A pipe racking board has a small deck in each front corner, and this diagonal member stiffens that corner. It runs level at 45° between two parallel vertical faces 440 mm apart: a stringer on the inner side and the main side beam on the outer. It starts in the corner where the stringer meets the front beam. The stringer is 50 mm deep, its top is level with the frame's top, and 6 mm deck plates will lie along both flanks of the diagonal, flush with that top. A man of 1,500 N may stand on it. It lives outdoors. We need 40 a year.

The member is a short beam that also closes a triangle, so a hollow section suits it. I take 80 × 50 × 4 mm S355 tube, laid flat: its 50 mm depth matches the stringer, and the top comes flush for the deck plates.

Across a 440 mm gap at 45° the axis is 440 / cos 45° = 622 mm long. Both ends are sawn at 45° and are parallel, because both faces they meet are parallel. No other shaping is needed.

With the man in the middle and the ends taken as free to turn, the moment is 1,500 × 0.622 / 4 = 233 Nm. On about 15 cm³ that is 16 MPa, so the section is far from its limit.

It is welded in, which closes the tube at both ends. A 6 mm hole in the middle of one side wall vents it while it is welded. Left open outdoors, the hole would let damp in, and water could stand 18 mm deep below its edge. A drain in the floor is no cure, as the same piece is turned over for the other front corner, where that hole would face the rain. So the vent is welded shut once the joints have cooled, before the frame is painted.

The part in build123d (millimetres):

```python
"""Wing brace."""

from math import acos, atan2, cos, hypot, radians, sin
from build123d import *

def sind(angle):
    return sin(radians(angle))


def cosd(angle):
    return cos(radians(angle))


MAIN_TUBE = (150, 100, 8, 12)
CROSS_TUBE = (100, 100, 6, 9)
BRACE_TUBE = (80, 50, 4, 6)
WALK_TUBE = (50, 50, 4, 6)
PED_TUBE = (60, 60, 5, 7.5)
POST_TUBE = (40, 40, 5, 7.5)
HAND_TUBE = (30, 30, 3, 4.5)
MAIN, CROSS, WALK, PED, POST, HAND = (t[0] for t in (MAIN_TUBE, CROSS_TUBE, WALK_TUBE, PED_TUBE, POST_TUBE, HAND_TUBE))
VENT = 6  # welded shut once the joints have cooled, before painting
HALF = 1700
INSIDE = HALF - MAIN
NOTCH = (1085, 508)
BRACE_X = NOTCH[0] + WALK / 2
BRACE_RUN = INSIDE - BRACE_X


def wrapped(circles):
    """Outline drawn anticlockwise round circles (x, y, r); r is 0 at a corner and negative in a hollow."""
    runs = []
    for (ax, ay, ar), (bx, by, br) in zip(circles, circles[1:] + circles[:1]):
        out = atan2(by - ay, bx - ax) - acos((ar - br) / hypot(bx - ax, by - ay))
        runs.append((Vector(ax + ar * cos(out), ay + ar * sin(out)), Vector(bx + br * cos(out), by + br * sin(out))))
    edges = []
    for (start, end), (after, _) in zip(runs, runs[1:] + runs[:1]):
        edges.append(Edge.make_line(start, end))
        if (after - end).length > 1e-6:
            edges.append(Edge.make_tangent_arc(end, end - start, after))
    return Face(Wire(edges))


def rounded(corners):
    """Outline through corners (x, y) or (x, y, radius), anticlockwise."""
    circles = []
    for before, corner, after in zip(corners[-1:] + corners, corners, corners[1:] + corners[:1]):
        here, radius = Vector(corner[:2]), corner[2] if len(corner) > 2 else 0
        back, on_ = (Vector(before[:2]) - here).normalized(), (Vector(after[:2]) - here).normalized()
        centre = here + (back + on_).normalized() * radius / sind(back.get_angle(on_) / 2) if radius else here
        circles.append((centre.X, centre.Y, radius if on_.cross(back).Z > 0 else -radius))
    return wrapped(circles)


def oblong(width, height, radius=0):
    return rounded([(s * width / 2, t * height / 2, radius) for s, t in ((-1, -1), (1, -1), (1, 1), (-1, 1))])


def on(point, way=(0, 0, 1), across=None):
    """A place on a face whose outward normal is `way`."""
    return Plane(point, x_dir=across, z_dir=way).location


def drill(places, diameter, depth):
    """Holes that go in from the places."""
    with Locations(places):
        Cylinder(diameter / 2, depth, align=(Align.CENTER, Align.CENTER, Align.MAX), mode=Mode.SUBTRACT)


def tube(section, length, start=0, end=0):
    """A hollow section along x from 0, its ends mitred in the xy plane."""
    width, height, wall, radius = section
    hollow = Face(oblong(width, height, radius).outer_wire(), [oblong(width - 2 * wall, height - 2 * wall, radius - wall).outer_wire()])
    extrude(Plane.YZ.offset(-width) * hollow, length + 2 * width, dir=(1, 0, 0))
    split(bisect_by=Plane((0, 0, 0), z_dir=(cosd(start), -sind(start), 0)), keep=Keep.TOP)
    split(bisect_by=Plane((length, 0, 0), z_dir=(cosd(end), -sind(end), 0)), keep=Keep.BOTTOM)


section = BRACE_TUBE
length = BRACE_RUN / cosd(45)
start = 45
end = 45
vent_at = None

with BuildPart() as piece:
    tube(section, length, start, end)
    drill([on((vent_at or length / 2, section[0] / 2, 0), (0, 1, 0))], VENT, section[2] + 1)

result = piece.part
```
